Datum: floor level and the swing axis.
- Carries a six-axis arm on its swing reducer. 1,000 a year.
- Reducer: fixed face at 220 mm height, 340 mm spigot, twelve M16 threads on a 280 mm circle opening downward, and a 10 mm dowel at 140 mm radius standing 8 mm out, straight ahead of the axis and midway between two threads. Its case, 440 mm across, turns above.
- A turning 80 mm cable pipe passes down the axis through a 100 by 10 mm shaft seal.
- Turret: underside at 325 mm; a lug sweeps at 345 to 403 mm radius above 270 mm.
- A stop, 60 by 130 mm at its foot, stands 375 mm behind the axis with its foot at 224 mm, on two M16 screws 44 mm to either side of its middle. It is hit sideways with 90 kN at 292 mm.
- Connector plate, 324 by 210 mm: upright, centred 560 mm behind, 117 up. Six M6 screws hold it, 151 mm to either side of its centre, in rows level with it and 70 mm above and below.
- Loads: 18 kNm tilt, 7.8 kNm swing torque.
- Floor: M20 anchors, within 1,150 by 850 mm.
- On the foot: an M8 screw for the site's earth, and two 10 mm pins of the mastering fixture, 392 mm ahead of the axis and 240 mm apart. The turret's zero dot stands 139 degrees to the left of straight ahead, and needs a dot below it.

The part is a hollow drum with a floor inside it and a cable tunnel to the rear. I cast it in grey iron: one core forms the hollow and the window, and a welded drum would need many plates and stress relief.

The foot is 840 by 750 mm. Eight anchors spread the 18 kNm so that none pulls more than about 11 kN. Four ribs run from foot to rim.

The reducer sits in a recess 340 mm across and 4 mm deep. The floor is 38 mm thick under the screw heads, which are reached from below. The dowel gets a slot 10.03 by 12 mm pointing at the axis, so the recess centres and the dowel only clocks. A ring-shaped sump with a drain lies under the reducer. The pipe seal's bore has a 20 degree lead-in, 2 mm long: the 30 degrees that the recess has for the reducer's steel can shave the seal's rubber.

The stop stands in a slot 130.1 mm wide whose walls take the blow, so its two screws aren't sheared. A beam reaching 50 mm below the slot carries it across the tunnel.

The model, in CadQuery:

```python
"""Base."""

import math
import cadquery as cq

STOCK = 4
DRAFT = 1.5
SEAT_CLEAR = 22  # how far above a seat its cutter clears the casting
LEAD_IN, SEAL_LEAD_IN = 1, 2  # lengths of a bore's lead-in, for steel and for rubber
LEAD_ANGLES = {LEAD_IN: 30, SEAL_LEAD_IN: 20}  # by length; 30 degrees can shave rubber
SLIP = 0.03
DOWEL, DOWEL_DEEP, DOWEL_OUT = 10, 10, 8  # is pressed into the reducer, and clocks it on the base
DOWEL_FLOAT = 1  # a dowel's room each way in its slot, toward the pilot and away from it
ZERO_MARK = (3.5, 3)
PITCH = {3: 0.5, 4: 0.7, 5: 0.8, 6: 1, 8: 1.25, 10: 1.5, 12: 1.75, 16: 2, 20: 2.5}
PLUG_PITCH = 1.5
PLUG_LONG = 12
CLEARANCE = {3: 3.4, 4: 4.5, 5: 5.5, 6: 6.6, 8: 9, 10: 11, 12: 13.5, 16: 17.5, 20: 24}


def polar(radius, angle):
    return radius * math.cos(math.radians(angle)), radius * math.sin(math.radians(angle))


REDUCER_CARRIER, REDUCER_OUTPUT = 340, 280  # the swing reducer's pilot and its output's bolt circle
PIPE_SEAL = (80, 100, 10)
FOOT, FOOT_THICK, DRUM, SKIRT, BASE_TOP = (840, 750), 28, 650, 492, 315
REDUCER_FLOOR, FLOOR_UNDER, SUMP = 220, 182, (62, 122, 198)  # the sump's radii and floor
BASE_RIBS, SWING_DRAIN = [41, 139, 221, 319], (0, SKIRT / 2 + 3, SUMP[2] + 7)
FIXTURE_SEATS, BASE_EARTH = [(392, -120), (392, 120)], (-200, 340)  # for the mastering fixture; for the site's earth
TUNNEL_END, TUNNEL_WIDE, TUNNEL_HIGH = -560, 340, 230
ANCHORS = [(i * x, j * y) for x, y in ((380, 235), (285, 335)) for i in (1, -1) for j in (1, -1)]  # M20
DECK_RADIUS = 294
SWING_MARK = cq.Plane(
    origin=(*polar(DECK_RADIUS - 1, BASE_RIBS[1]), BASE_TOP - 10),
    xDir=(0, 0, 1),
    normal=(*polar(1, BASE_RIBS[1]), 0),
)
STOP_RADIUS = 375
STOP_SLOT = 10
STOP_BEAM = 50
STOP_PAD = (-STOP_RADIUS, 0, TUNNEL_HIGH - 6)
SWING_STOP = (60, 130, 96)
SWING_STOP_SCREWS = [(0, -44), (0, 44)]
PANEL = cq.Plane(origin=(TUNNEL_END, 0, 117), xDir=(0, -1, 0), normal=(-1, 0, 0))  # its x toward -y, its y up, its z out of the base to the rear
PANEL_WINDOW = (280, 164)
PANEL_SCREWS = [(x, y) for x in (-151, 151) for y in (-70, 0, 70)]


def level(z, x=0, y=0):
    return cq.Workplane("XY", origin=(x, y, z))


def oblong(wide, high, radius):
    return cq.Sketch().rect(wide, high).vertices().fillet(radius)


def spun(corners):
    """Revolves an outline of (radius, z), or (radius, z, corner radius) where one is rounded, about z."""
    path = cq.Workplane("XZ").moveTo(*corners[0])
    for before, corner, after in zip(corners, corners[1:], corners[2:] + corners[:1]):
        if len(corner) == 2:
            path = path.lineTo(*corner)
            continue
        at, radius = cq.Vector(*corner[:2]), corner[2]
        a, b = ((cq.Vector(*p[:2]) - at).normalized() for p in (before, after))
        half = a.getAngle(b) / 2
        leg = radius / math.tan(half)
        start, middle, end = at + a * leg, at + (a + b).normalized() * (radius / math.sin(half) - radius), at + b * leg
        path = path.lineTo(start.x, start.y).threePointArc((middle.x, middle.y), (end.x, end.y))
    return path.close().revolve(360, (0, 0), (0, 1))


def tapped(size, depth, places):
    """Blind threads, drilled three pitches deeper."""
    core, deeper = round(size - PITCH[size] + 0.001, 1), depth + 3 * PITCH[size]
    threads = places.circle(size / 2).extrude(-depth)
    return threads.union(places.circle(core / 2).extrude(-deeper))


# the casting
skirt, floor, under = SKIRT / 2, REDUCER_FLOOR + 2 * STOCK, FLOOR_UNDER - STOCK

rib = level(0, 360).rect(260, 30).extrude(BASE_TOP - 1, taper=1.1)
base = rib.rotate((0, 0, 0), (0, 0, 1), BASE_RIBS[0])
for angle in BASE_RIBS[1:]:
    base = base.union(rib.rotate((0, 0, 0), (0, 0, 1), angle))
base = base.intersect(
    spun([(0, 0), (470, 0), (469, 36), (DECK_RADIUS + 1, 240), (DECK_RADIUS - 1, BASE_TOP), (0, BASE_TOP)])
)

foot = (
    level(-STOCK)
    .placeSketch(oblong(*FOOT, 70))
    .extrude(FOOT_THICK + 3 + STOCK, taper=DRAFT)
    .faces(">Z").edges().fillet(6)
)
drum = spun([
    (0, 0), (DRUM / 2 + 35, 0), (DRUM / 2 + 34, FOOT_THICK), (DRUM / 2, FOOT_THICK + 22, 30),
    (skirt + 3, 192, 20), (skirt, BASE_TOP, 3), (0, BASE_TOP),
])
tunnel = (
    level(-STOCK, TUNNEL_END + 195)
    .placeSketch(oblong(410, TUNNEL_WIDE + 12, 12))
    .extrude(TUNNEL_HIGH + STOCK, taper=DRAFT)
    .faces(">Z").edges().fillet(5)
)
base = base.union(foot).union(drum).union(tunnel)

drum_core = spun([
    (0, -10), (319, -10), (318, 20, 30), (230, under, 25), (38, under, 6), (36.5, floor),
    (SUMP[0] - 1, floor), (SUMP[0], SUMP[2], 1), (SUMP[1], SUMP[2], 1), (SUMP[1] + 1, floor),
    (228, floor, 4), (231, BASE_TOP + 20), (0, BASE_TOP + 20),
])
tunnel_core = (
    level(-10, TUNNEL_END + 165)
    .placeSketch(oblong(290, TUNNEL_WIDE - 16, 15))
    .extrude(TUNNEL_HIGH - 14 + 10, taper=DRAFT)
    .faces(">Z").edges().fillet(8)
)
base = base.cut(drum_core).cut(tunnel_core)

stop_pad = (
    cq.Workplane("XY", origin=STOP_PAD)
    .placeSketch(oblong(SWING_STOP[0] + 8, SWING_STOP[1] + 90, 8))
    .extrude(STOP_SLOT + 2, taper=DRAFT)
)
beam_wide, beam_long, beam_high = SWING_STOP[0] + 8, TUNNEL_WIDE - 10, STOP_BEAM - 2
narrower = 2 * beam_high * math.tan(math.radians(3))
stop_beam = (  # carries the stop
    level(STOP_PAD[2] - 2, STOP_PAD[0])
    .rect(beam_wide, beam_long)
    .workplane(offset=-beam_high)
    .rect(beam_wide - narrower, beam_long - narrower)
    .loft(ruled=True)
)
base = base.union(stop_pad).union(stop_beam)

window = cq.Workplane(PANEL).workplane(offset=-30).placeSketch(oblong(*PANEL_WINDOW, 12)).extrude(50)
tunnel_rear = level(100, TUNNEL_END - 25).box(50, 500, 400)
base = base.cut(window).cut(tunnel_rear)

# faces, pilots and bores
base = base.cut(level(-SEAT_CLEAR, -70).box(1100, 840, SEAT_CLEAR, centered=(True, True, False)))

floor_screws = level(FLOOR_UNDER).polarArray(REDUCER_OUTPUT / 2, 15, 360, 12)
base = base.cut(floor_screws.circle(32 / 2).extrude(-SEAT_CLEAR))

face = REDUCER_FLOOR + STOCK
pilot, seal = REDUCER_CARRIER / 2, PIPE_SEAL[1] / 2
pilot_flare, seal_flare = (long * math.tan(math.radians(LEAD_ANGLES[long])) for long in (LEAD_IN, SEAL_LEAD_IN))
seal_floor = REDUCER_FLOOR - PIPE_SEAL[2] - 2
base = base.cut(spun([
    (0, face - 48), (42, face - 48), (42, seal_floor),
    (seal, seal_floor), (seal, REDUCER_FLOOR - SEAL_LEAD_IN), (seal + seal_flare, REDUCER_FLOOR),
    (pilot, REDUCER_FLOOR), (pilot, face - LEAD_IN), (pilot + pilot_flare, face),
    (200, face), (200, face + SEAT_CLEAR), (0, face + SEAT_CLEAR),
]))

base = base.cut(level(FOOT_THICK).pushPoints(ANCHORS).circle(46 / 2).extrude(SEAT_CLEAR))
base = base.cut(level(FOOT_THICK).pushPoints([*FIXTURE_SEATS, BASE_EARTH]).circle(32 / 2).extrude(SEAT_CLEAR))
base = base.cut(
    cq.Workplane("XY", origin=STOP_PAD)
    .placeSketch(oblong(SWING_STOP[0] + 24, SWING_STOP[1] + 0.1, 10))
    .extrude(SEAT_CLEAR)
)

# A seat that fits a dowel at its flanks only, so that the pilot centres and the dowel only clocks.
base = base.cut(
    level(REDUCER_FLOOR - DOWEL_OUT - 2, REDUCER_OUTPUT / 2)
    .slot2D(DOWEL + 2 * DOWEL_FLOAT, DOWEL + SLIP)
    .extrude(DOWEL_OUT + 2 + SEAT_CLEAR)
)

# holes
base = base.cut(level(FOOT_THICK).pushPoints(ANCHORS).circle(CLEARANCE[20] / 2).extrude(-FOOT_THICK))
base = base.cut(floor_screws.circle(CLEARANCE[16] / 2).extrude(REDUCER_FLOOR - FLOOR_UNDER))
base = base.cut(level(FOOT_THICK).pushPoints(FIXTURE_SEATS).circle(DOWEL / 2).extrude(-DOWEL_DEEP))
base = base.cut(tapped(16, 34, cq.Workplane("XY", origin=STOP_PAD).pushPoints(SWING_STOP_SCREWS)))
base = base.cut(tapped(8, 16, level(FOOT_THICK).pushPoints([BASE_EARTH])))

drain = cq.Plane(origin=SWING_DRAIN, xDir=(1, 0, 0), normal=(0, 1, 0))
base = base.cut(cq.Workplane(drain).workplane(offset=STOCK).circle(12 / 2).extrude(-(PLUG_LONG + 2 + STOCK)))
base = base.cut(cq.Workplane(drain).circle((12 - PLUG_PITCH) / 2).extrude(-(SWING_DRAIN[1] - SUMP[1] + 1)))

base = base.cut(
    cq.Workplane(SWING_MARK).workplane(offset=STOCK).circle(ZERO_MARK[0] / 2).extrude(-(ZERO_MARK[1] + STOCK))
)
base = base.cut(tapped(6, 12, cq.Workplane(PANEL).pushPoints(PANEL_SCREWS)))

result = base
```
